Design the housing for the works of a hand-held dial pressure gauge, 200,000 a year. Take the dial's axis as centre, with the stem towards +y. A brass block 12 mm wide and 13.3 mm high lies on the inside floor from y = 4.8 to 26.8 and so passes out through the side. It has M2.5 threads at x = ±3.4, y = 7.3. The lens sits 19.2 mm above the inside floor. Its skirt is 48.2 mm across, and three barbs, 4 mm wide, point outwards at 0, 180 and 270 degrees from +x, reaching a radius of 24.55 mm with their catching faces 3.9 mm below the lens's seat. A rubber boot stretches over the outside, up to 52 mm. The stem may be pushed with 50 N in any sideways direction, 65 mm from the axis. There is no pressure inside. The housing may weigh 25 g and meets damp.

A shallow round cup suits drawing, so I take 1.2 mm aluminium 5052-H32, painted black. It weighs about 15 g; steel would weigh 43 g. The cup is 50.8 mm across and 20.3 mm high, with 0.1 mm allowed for what trimming leaves on the rim, and its 48.4 mm bore leaves the lens's skirt 0.1 mm all round. The blank is about 78 mm, a draw ratio near 1.6, which one draw can do. The inside bottom radius is 2.4 mm, two thicknesses.

The openings are pierced after drawing. The block's window is 12.2 mm wide with 0.1 mm of play at the sides and top, so the wall takes the stem's leverage early. It runs on into the floor to y = 20.5, because the bottom radius would otherwise lift the block. Pushed backwards, the block bears on that edge with 50 × 57.7 / 13.2 = 219 N, which needs a test.

Three 7 x 1.8 mm slots catch the barbs with 0.15 mm of play. Two 2.9 mm holes pass the screws.

CAD program (CadQuery, mm):

```python
"""Case. z = 0 is the outside of the floor, 1.2 mm below the inside floor; the lens is towards +z."""

import cadquery as cq

CASE_D, CASE_H, CASE_T, CASE_R = 50.8, 20.3, 1.2, 2.4
CASE_HOLE, SOCKET_PLAY, NOTCH_Y, TRIM = 2.9, 0.1, 20.5, 0.1  # trimming leaves the rim this much higher
HOOKS = (0, 180, 270)
CATCH_AT = 3.9
CATCH_SLOT = (7, 1.8)
CATCH_PLAY = 0.15
CATCH_Z = CASE_H + TRIM - CATCH_AT - CATCH_SLOT[1] / 2 + CATCH_PLAY
SOCKET_W = 12
SOCKET_H = 13.3
FIXING_X = 3.4
SCREW_Y = 7.3
SCREWS = [(-FIXING_X, SCREW_Y), (FIXING_X, SCREW_Y)]
SLOT_X, SLOT_Z = SOCKET_W / 2 + SOCKET_PLAY, CASE_T + SOCKET_H + SOCKET_PLAY  # the case's window


def cup(d, corner, floor, height):
    return (
        cq.Workplane("XY", origin=(0, 0, floor))
        .circle(d / 2)
        .extrude(height - floor)
        .faces("<Z")
        .edges()
        .fillet(corner)
    )


screw_holes = cq.Workplane("XY").pushPoints(SCREWS).circle(CASE_HOLE / 2).extrude(CASE_H)
window = (
    cq.Workplane("XZ", origin=(0, NOTCH_Y, 0))
    .rect(2 * SLOT_X, 2 * SLOT_Z)
    .extrude(-CASE_D)
    .edges("|Y")
    .fillet(2 * SOCKET_PLAY)
)
catch = cq.Workplane("YZ", origin=(0, 0, CATCH_Z)).slot2D(*CATCH_SLOT).extrude(CASE_D)

case = (
    cup(CASE_D, CASE_R + CASE_T, 0, CASE_H)
    .cut(cup(CASE_D - 2 * CASE_T, CASE_R, CASE_T, CASE_H))
    .cut(screw_holes)
    .cut(window)
)
for angle in HOOKS:
    case = case.cut(catch.rotate((0, 0, 0), (0, 0, 1), angle))

result = case
```
